Cover and brace for the electronics of a caged drone; 5,000 a year. Origin at the ball's centre, y aft, z up.

- It stands on a plate at z −4. Screws of 2.2 mm come up at (±19.2, ±18). Two other screws have their heads on the plate at (±27, 0), 4.2 mm across and up to z −2.2.
- Inside: boards 32 mm square, with plugs up to z 24 and a 110 mm lead loop above them. A capacitor and a receiver, 8 mm high at most, reach back to y 33.
- It goes on last, over wires that leave toward four arms, the nose and the tail. The boards need cooling air.
- Each side's blade guard has a screw lug at (±39, 0), z 15.8, to be tied to it.
- A stay from the cage is screwed to the roof at (±4.5, −9), z 46.8. It brings in part of the force of a 2 m fall: 4.7 J over 50 mm at most, so at least 94 N in all.
- Behind: a round lamp, lens 8.2 mm, facing aft at y 25, z 26; a USB-C plug at z 9.9; a receiver whip at (−11.6, 30.8).

The wires decide the shape: the tower must drop over them, so it is a box open below, with every wire notch open at the foot. I mould it in PA6, which takes the stay's knocks, with walls of 0.8 mm.

The box is 42.4 × 41 mm. Four side notches, 8 mm wide at the foot and 22 high, pass the arms' wires and the cooling air. A low annex behind covers capacitor and receiver, and a round turret gives the lead loop its room.

In each corner a column takes a plate screw and runs on up to the box's shoulder at z 35, below the turret, which stiffens the thin walls. Two bosses under the roof take the stay's screws. Whether the roof stands a 2 m fall must be tested.

On each side an arched flange, 1.5 mm thick with a buttress above and a gusset below, reaches out to the guard's lug. The back has a stepped pocket for the lamp and an opening for the plug.

CAD program (CadQuery, mm):

```python
"""Tower. The boards' cover, with a brace to each duct. It goes on last, over the leads, whose notches are open below."""

from math import radians, tan
import cadquery as cq

DRAFT, LONG_DRAFT = 1, 0.6
SHUT_OFF = 3                                            # lean of the edges of notches, along which the mould's halves shut on each other
PILOT_D = 1.8
CLEAR_D = 2.4
BOSS_D = 4.5
UP = cq.Vector(0, 0, 1)
DOWN = cq.Vector(0, 0, -1)
FORE = cq.Vector(0, -1, 0)
SIDES = (1, -1)
PLATE_TOP = -4
BRACE_X = 39
BRACE_Z = 15.8
LAMP_D = 11.8
POCKET_D = 8
POCKET_L = 5.6
LEDGE_D = 6.4
LENS_D = 8.2
LENS_T = 1.2
LENS_LEG = 1.9
SPOT_T = 0.8
TOWER_W, TOWER_L, TOWER_R, SHOULDER_Z, TOWER_WALL = 42.4, 41, 3, 35, 0.8
TURRET = [(18, SHOULDER_Z), (15.4, 41.5), (15, 45.6), (13.8, 46.8)]    # radius, height
TURRET_TOP = TURRET[-1][1]
COLUMN, COLUMN_TOP = (19.2, 18), 16.5
BRACE_EDGE, BRACE_T, GUSSET_X, GUSSET_Z = [(20, 32), (23, 32), (28.8, 25), (35.4, 18)], 1.6, 34.5, -1.8
ARCH, ARCH_W, ARCH_T = [(20, 21), (28, 18), (34, BRACE_Z)], 8, 1.5
GUSSET_RIB_X, GUSSET_RIB_T, GUSSET_RIB_W = 25.5, 1.3, 5.6
ANNEX_W, ANNEX_END, ANNEX_TOP = 31, 35, 5.6
WIRE_NOTCH_Y, NOTCH_W, NOTCH_H, SIDE_NOTCH_H = 10.5, 8, 6.5, 22
USB_Z, TAIL_LAMP_Z, TAIL_LAMP_Y = 9.9, 26, 25
STAY_AT = (8.6, -9)
STAY_SCREW_X = 4.5
POWER_X = 2.5
XT30 = (10.2, 12, 5.2)
WHIP_AT = (-11.6, 30.8)
WHIP_D = 1.4


def slope(angle):
    return tan(radians(angle))


def block(x, y, z, draft=0):
    """A box between pairs of limits, narrowing from the first height to the second."""
    width, length, height = abs(x[1] - x[0]), abs(y[1] - y[0]), z[1] - z[0]
    by = abs(height) * slope(draft)
    return (
        cq.Workplane("XY", origin=((x[0] + x[1]) / 2, (y[0] + y[1]) / 2, z[0]))
        .rect(width, length)
        .workplane(offset=height)
        .rect(width - 2 * by, length - 2 * by)
        .loft(ruled=True)
    )


def slab(width, length, radius, rows, plane=cq.Plane.XY()):
    """A solid with rounded corners through rows of (height, inset)."""
    wires = []
    for z, by in rows:
        x, y = width / 2 - by, length / 2 - by
        row = cq.Wire.makePolygon([cq.Vector(*p) for p in ((-x, -y, 0), (x, -y, 0), (x, y, 0), (-x, y, 0))], close=True)
        row = row.fillet2D(max(radius - by, 0.3), row.Vertices())
        wires.append(row.moved(plane.location * cq.Location(cq.Vector(0, 0, z))))
    return cq.Workplane(obj=cq.Solid.makeLoft(wires, True))


def peg(at, way, length, d, draft=DRAFT):
    """A boss, peg or hole: d across where it starts, narrowing by its draft."""
    at = cq.Vector(at)
    if draft:
        solid = cq.Solid.makeCone(d / 2, d / 2 - length * slope(draft), length, at, way)
    else:
        solid = cq.Solid.makeCylinder(d / 2, length, at, way)
    return cq.Workplane(obj=solid)


def turned(profile, at=(0, 0, 0), way=UP):
    """A solid of revolution from (radius, height) points."""
    across = cq.Vector(1, 0, 0)
    return (
        cq.Workplane(cq.Plane(cq.Vector(at), across, across.cross(way)))
        .polyline(profile)
        .close()
        .revolve(360, (0, 0, 0), (0, 1, 0))
    )


def pilot(at, way, depth):
    """Pilot hole with its lead-in."""
    return turned([(0, -0.1), (CLEAR_D / 2, -0.1), (PILOT_D / 2, 0.4), (PILOT_D / 2 - depth * slope(LONG_DRAFT), depth), (0, depth)], at, way)


def lamp_pocket(at, way):
    """Seat of a lens, with the ledge that its board lies on."""
    ledge = LENS_T + LENS_LEG + SPOT_T
    return turned([(0, -0.1), (POCKET_D / 2 + 0.5, -0.1), (LENS_D / 2 + 0.1, 0.2), (LENS_D / 2 + 0.1, LENS_T), (POCKET_D / 2, LENS_T), (POCKET_D / 2 - 0.03, ledge), (LEDGE_D / 2, ledge),
                   (LEDGE_D / 2 - 0.05, POCKET_L), (0, POCKET_L)], at, way)


def tower_form(wall=0):
    """Box, turret and annex, that far inside their skin."""
    foot, lean = PLATE_TOP - (wall > 0), (SHOULDER_Z - PLATE_TOP) * slope(DRAFT)
    box = slab(TOWER_W, TOWER_L, TOWER_R, [(foot, wall), (SHOULDER_Z - 0.8 - wall / 2, lean + wall), (SHOULDER_Z - wall, lean + 0.8 + wall / 2)])
    (r0, z0), (r1, z1), (r2, z2), (r3, z3) = TURRET
    turret = turned([(0, z0 - 2), (r0 - wall + 0.5, z0 - 2), (r1 - wall, z1), (r2 - wall, z2 - wall / 2), (r3 - wall / 2, z3 - wall), (0, z3 - wall)])
    annex = slab(ANNEX_W, 2 * (ANNEX_END - 20), 2.5, [(foot, wall), (ANNEX_TOP - wall, wall + 0.2)], cq.Plane((0, 20, 0)))
    return box.union(turret.rotate((0, 0, 0), (0, 0, 1), 45)).union(annex)


def tower_notches():
    """Ways for cooling air and the wires of the four arms, a way for those of the nose, and one for the power leads."""
    z, half = (PLATE_TOP - 1, PLATE_TOP + SIDE_NOTCH_H), NOTCH_W / 2
    return [*(block((a * 18.5, a * 23), (b * WIRE_NOTCH_Y - half, b * WIRE_NOTCH_Y + half), z, SHUT_OFF) for a in SIDES for b in SIDES),
            block((-8, 8), (-22, -18), (PLATE_TOP - 1, PLATE_TOP + NOTCH_H), 3),
            block((-POWER_X - 1.9, POWER_X + 1.9), (ANNEX_END - 3, ANNEX_END + 2), (PLATE_TOP - 1, PLATE_TOP + XT30[2]), 3)]


def under_arch():
    """What lies under the right brace's arch and foot."""
    sides = block((0, BRACE_X + 5), (-ARCH_W / 2 - 1.8, ARCH_W / 2 + 1.8), (PLATE_TOP - 2, SHOULDER_Z), SHUT_OFF)
    return (
        cq.Workplane("XZ")
        .polyline([*ARCH, (BRACE_X + 6, BRACE_Z), (BRACE_X + 6, PLATE_TOP - 1), (ARCH[0][0], PLATE_TOP - 1)])
        .close()
        .extrude(ARCH_W, both=True)
        .intersect(sides)
    )


def tower_brace():
    """A buttress with an arched flange and a foot on the duct; under the arch a ribbed gusset that thins downward."""
    buttress = (
        cq.Workplane("XZ")
        .polyline([*BRACE_EDGE, (BRACE_EDGE[-1][0], BRACE_Z), *reversed(ARCH)])
        .close()
        .extrude(2, both=True)
        .intersect(block((10, 45), (-BRACE_T / 2, BRACE_T / 2), (BRACE_Z, SHOULDER_Z), DRAFT))
    )
    gusset = (
        block((19, GUSSET_X), (-BRACE_T / 2, BRACE_T / 2), (ARCH[0][1], GUSSET_Z), LONG_DRAFT)
        .union(block((19, TOWER_W / 2 + 0.5), (-ARCH_W, ARCH_W), (ARCH[0][1], PLATE_TOP), LONG_DRAFT))
        .union(block((GUSSET_RIB_X - GUSSET_RIB_T / 2, GUSSET_RIB_X + GUSSET_RIB_T / 2), (-GUSSET_RIB_W / 2, GUSSET_RIB_W / 2), (ARCH[0][1], GUSSET_Z), LONG_DRAFT))
        .intersect(under_arch())
    )
    plan = (
        cq.Workplane("XY", origin=(0, 0, 10))
        .polyline([(19, -5), (32, -5), (BRACE_X - 1, -2.8), (BRACE_X - 1, 2.8), (32, 5), (19, 5)])
        .close()
        .extrude(20)
    )
    return (
        cq.Workplane("XZ")
        .polyline([*ARCH, (BRACE_X, BRACE_Z), (BRACE_X, BRACE_Z + ARCH_T), *((x + 0.4, z + ARCH_T) for x, z in reversed(ARCH[1:])), (ARCH[0][0], ARCH[0][1] + ARCH_T)])
        .close()
        .extrude(ARCH_W / 2, both=True)
        .intersect(plan)
        .union(peg((BRACE_X, 0, BRACE_Z), UP, ARCH_T, 5.8, 0))
        .union(buttress)
        .union(gusset)
        .cut(peg((BRACE_X, 0, BRACE_Z), UP, 2, CLEAR_D, 0))
    )


def tower_vents():
    return [slab(5, 1.6, 0.7, [(SHOULDER_Z - 2, 0), (SHOULDER_Z + 1, 0)], cq.Plane((a * 16, b * 15, 0), (a, -b, 0), (0, 0, 1))) for a in SIDES for b in SIDES]


def column_feet():
    return [cq.Vector(a * COLUMN[0], b * COLUMN[1], PLATE_TOP) for a in SIDES for b in SIDES]


def column_pilots():
    return [pilot(at, UP, 7.5) for at in column_feet()]


def tower_openings():
    """In the back: the tail lamp's pocket with the hole for its lead, and the way for a USB-C plug's body."""
    tail = cq.Vector(0, TAIL_LAMP_Y, TAIL_LAMP_Z)
    return [lamp_pocket(tail, FORE), peg(tail + FORE * 4, FORE, 4, LEDGE_D + 0.04),
            slab(12.4, 6.6, 2.4, [(-23, 0), (-17.5, 0)], cq.Plane((0, 0, USB_Z), (1, 0, 0), (0, -1, 0)))]


def stay_pilots():
    return [pilot((side * STAY_SCREW_X, STAY_AT[1], TURRET_TOP), DOWN, 6) for side in SIDES]


tail, columns = cq.Vector(0, TAIL_LAMP_Y, TAIL_LAMP_Z), column_feet()
ceiling, height = TURRET_TOP - TOWER_WALL, COLUMN_TOP - PLATE_TOP
brace = tower_brace()
tower = (
    tower_form()
    .union(brace)
    .union(brace.mirror("YZ"))
    .union(turned([(0, 0), (LAMP_D / 2 - 1, 0), (LAMP_D / 2 - 0.5, 0.5), (LAMP_D / 2 - 0.4, 6), (0, 6)], tail, FORE))
)
for at in columns:
    tower = tower.union(turned([(0, 0), (2.6, 0), (2.3, height - 1), (1.4, height), (0, height)], at))
tower = tower.cut(tower_form(TOWER_WALL))

# Inside, each column runs on up to the box's shoulder as a fillet in the corner.
corners = tower_form(TOWER_WALL / 2)
for at in columns:
    tower = tower.union(peg(at, UP, SHOULDER_Z - PLATE_TOP, BOSS_D, -LONG_DRAFT).intersect(corners))
for side in SIDES:
    tower = tower.union(peg((side * STAY_SCREW_X, STAY_AT[1], ceiling), DOWN, 4.5, BOSS_D))

for opening in [*tower_notches(), *tower_vents(), *tower_openings(), *column_pilots(), *stay_pilots(), peg((*WHIP_AT, ANNEX_TOP), DOWN, 2, WHIP_D + 1.2, 0)]:
    tower = tower.cut(opening)

result = tower
```
